Body of a robot's grinding spindle, holding motor and bearings in line. Datum: rear face centre, y to tool, x to robot, z up.

- Stator 53 x 45 mm, shrunk in from y 3; windings, 49 mm across, reach y 52.5. Locating pin 3 x 8 mm at radius 27, 120°.
- Rear carrier's spigot: 52.92 x 2.5 mm.
- Steel bearing sleeve 46.07 x 25.9 mm, shrunk in from y 56; the bearing rings inside (42/37.5 mm) need a stop there.
- Rear: 63.8 mm square cover, M4 at ±27.9; earth M3 at radius 29.5, 315°.
- Front, y 82: M3 (diagonals) and inlets for the windings' air (axes) at radius 26; M5 at ±26; 3 mm pins at ±(28.5, 17).
- Top, bottom, about y 41: M5 on a 50 mm square; 6 mm pins, 50 x 26 mm apart. Sides: 5 mm pins likewise.
- 305 N sideways at y 127; 86 °C.

Two shrunk-in parts must stay tight and in line in a hot body. I mill it from square 6061 bar, which is light and carries heat outward, and bore both seats in one chucking.

The stator seat is 52.92 mm, so the 53 mm stator is 0.08 mm tight. Aluminium outgrows steel by about 0.04 mm at 86 °C, which leaves half. The same bore takes the carrier's spigot at its mouth. It leaves 5.4 mm of wall at the middle of each side, and the screws use the thick corners.

Ahead of the motor the bore steps down to 52 mm as room for the windings. A 2.5 mm bulkhead then separates it from the 46 mm sleeve seat. Its 37.5 mm hole leaves a shoulder for the sleeve and the bearing's outer ring, clear of the inner ring.

Four 3.2 mm holes, drilled 30 mm deep from the front at radius 26, break into the winding room and feed the air inlets. They leave 1.4 mm to the sleeve seat and 4.3 mm to the outside.

The part in CadQuery (millimetres):

```python
"""Housing."""

from math import cos, radians, sin, tan
import cadquery as cq

FRONT = (0, 1, 0)
LEFT, RIGHT = (-1, 0, 0), (1, 0, 0)
UP, DOWN = (0, 0, 1), (0, 0, -1)
EDGE = 0.3  # broken edges
LEAD = 0.5  # lead-in of seats and spigots
PITCH = {2: 0.4, 2.5: 0.45, 3: 0.5, 4: 0.7, 5: 0.8, 10: 1, 24: 1}
REAM_STOCK, REAM_ROOM = 0.2, 1  # a dowel's drill is so much thinner and deeper
POINT_ANGLE, POINT_WEB = 118, 0.2  # of a twist drill
BODY, BODY_CHAMFER = 63.8, 1.5
HALF = BODY / 2
HOUSING_Y = 34
HOUSING_L = 82
BRACKET_Y = HOUSING_Y + HOUSING_L
STATOR_D = 53
STACK_L = 45
STATOR_SHRINK = 0.08  # half of it is left with the housing at 86 C
STATOR_SEAT_D = STATOR_D - STATOR_SHRINK
STACK_Y = HOUSING_Y + 3
STACK_END_Y = STACK_Y + STACK_L
FRONT_OUTER_LAND = 37.5
NIP = 0.04  # the seat of the front pair is so much shallower than what the cap clamps in it
BULKHEAD_Y, BULKHEAD_L, WINDING_ROOM_D = 87.5, 2.5, 52
BEARING_1_Y = BULKHEAD_Y + BULKHEAD_L
FRONT_LINER_D = 46
FRONT_LINER_Y = BEARING_1_Y + NIP
CLOCK_PIN_D, CLOCK_PIN_L, CLOCK_PIN_R, CLOCK_PIN_SINK, CLOCK_ANGLE = 3, 8, 27, 0.3, 120
CAP_SCREW = 3
CAP_SCREW_R = 26
CAP_THREAD_L = 7.5
AIR_D = 3.2
AIR_R = 26
AIR_DEPTH = 30
AIR_ANGLES = (0, 90, 180, 270)  # four passages leave about 4 mbar across the seals of the front bearings
MOUNT_SCREW, MOUNT_PITCH, MOUNT_THREAD_L = 5, 50, 8
DOWEL_D = {UP: 6, DOWN: 6, LEFT: 5, RIGHT: 5}
DOWEL_PITCH, DOWEL_DEPTH = 26, 7
COVER_SCREW = 4
COVER_SCREW_INSET = 4
COVER_THREAD_L = 11.4
EARTH_SCREW = 3
EARTH_THREAD_L = 5
EARTH_ANGLE = 315
EARTH_R = 29.5
BRACKET_SCREW = 5
BRACKET_SCREW_PITCH = 52
BRACKET_THREAD_L = 9.5
BRACKET_PIN_D, BRACKET_PIN_L, BRACKET_PIN_X, BRACKET_PIN_Z = 3, 10, 28.5, 17


def polar(radius, angle):
    return (radius * cos(radians(angle)), radius * sin(radians(angle)))


def square(pitch):
    return [(i * pitch / 2, k * pitch / 2) for i, k in ((1, 1), (-1, 1), (-1, -1), (1, -1))]


def on_side(way):
    """The workplane on a side of the housing, across and along from its middle."""
    across = cq.Vector(FRONT).cross(cq.Vector(way))
    middle = cq.Vector(way) * HALF + cq.Vector(0, HOUSING_L / 2, 0)
    return cq.Workplane(cq.Plane(origin=middle, xDir=across, normal=way))


CENTRE = [(0, 0)]
CLOCK_POINT, HOUSING_EARTH_POINT = polar(CLOCK_PIN_R, CLOCK_ANGLE), polar(EARTH_R, EARTH_ANGLE)
MOUNT_HOLES = square(MOUNT_PITCH)
DOWEL_HOLES = [(s * MOUNT_PITCH / 2, s * DOWEL_PITCH / 2) for s in (1, -1)]
COVER_SCREWS = square(BODY - 2 * COVER_SCREW_INSET)
CAP_SCREWS = [polar(CAP_SCREW_R, angle) for angle in range(45, 360, 90)]
AIR_PASSAGES = [polar(AIR_R, angle) for angle in AIR_ANGLES]
BRACKET_SCREWS = square(BRACKET_SCREW_PITCH)
BRACKET_PINS = [(s * BRACKET_PIN_Z, s * BRACKET_PIN_X) for s in (1, -1)]  # z, x on the front


def seat(part, points, d, depth, lead=EDGE):
    return part.pushPoints(points).cskHole(d, d + 2 * lead, 90, depth)


def tap_drill_depth(size, thread_length):
    return thread_length + 2 * PITCH[size]


def tapped_hole(part, points, size, thread_length):
    return (
        seat(part, points, size, thread_length)
        .pushPoints(points)
        .hole(size - PITCH[size], tap_drill_depth(size, thread_length))
    )


def drilled_hole(part, points, d, depth):
    point = cq.Solid.makeCone(
        d / 2,
        POINT_WEB / 2,
        (d - POINT_WEB) / 2 / tan(radians(POINT_ANGLE / 2)),
        cq.Vector(0, 0, -depth),
        cq.Vector(0, 0, -1),
    )
    return (
        part.pushPoints(points)
        .hole(d, depth)
        .pushPoints(points)
        .cutEach(lambda loc: point.moved(loc), True)
    )


def reamed_hole(part, points, d, depth):
    return seat(part, points, d, depth).pushPoints(points).hole(d - REAM_STOCK, depth + REAM_ROOM)


housing = (
    cq.Workplane("XZ")
    .rect(BODY, BODY)
    .extrude(-HOUSING_L)
    .edges("|Y")
    .chamfer(BODY_CHAMFER)
    .faces("<Y or >Y")
    .edges()
    .chamfer(EDGE)
)

# stator seat and winding room
housing = housing.copyWorkplane(cq.Workplane("XZ"))
housing = seat(housing, CENTRE, STATOR_SEAT_D, STACK_END_Y - HOUSING_Y, LEAD)
housing = housing.pushPoints(CENTRE).hole(WINDING_ROOM_D, BULKHEAD_Y - HOUSING_Y)

# liner seat and bearing shoulder
housing = housing.copyWorkplane(cq.Workplane("ZX", origin=(0, HOUSING_L, 0)))
housing = seat(housing, CENTRE, FRONT_LINER_D, BRACKET_Y - FRONT_LINER_Y)
housing = housing.pushPoints(CENTRE).hole(FRONT_OUTER_LAND)

# sealing air bypasses the bearings
housing = drilled_hole(housing, AIR_PASSAGES, AIR_D, AIR_DEPTH)

# rear end
housing = housing.copyWorkplane(cq.Workplane("XZ"))
housing = reamed_hole(housing, [CLOCK_POINT], CLOCK_PIN_D, CLOCK_PIN_SINK + CLOCK_PIN_L)
housing = tapped_hole(housing, [HOUSING_EARTH_POINT], EARTH_SCREW, EARTH_THREAD_L)
housing = tapped_hole(housing, COVER_SCREWS, COVER_SCREW, COVER_THREAD_L)

# front end
housing = housing.copyWorkplane(cq.Workplane("ZX", origin=(0, HOUSING_L, 0)))
housing = tapped_hole(housing, CAP_SCREWS, CAP_SCREW, CAP_THREAD_L)
housing = tapped_hole(housing, BRACKET_SCREWS, BRACKET_SCREW, BRACKET_THREAD_L)
housing = reamed_hole(housing, BRACKET_PINS, BRACKET_PIN_D, BRACKET_PIN_L / 2)

# sides
for way in (UP, DOWN):
    housing = housing.copyWorkplane(on_side(way))
    housing = tapped_hole(housing, MOUNT_HOLES, MOUNT_SCREW, MOUNT_THREAD_L)
for way, d in DOWEL_D.items():
    housing = housing.copyWorkplane(on_side(way))
    housing = reamed_hole(housing, DOWEL_HOLES, d, DOWEL_DEPTH)

result = housing
```
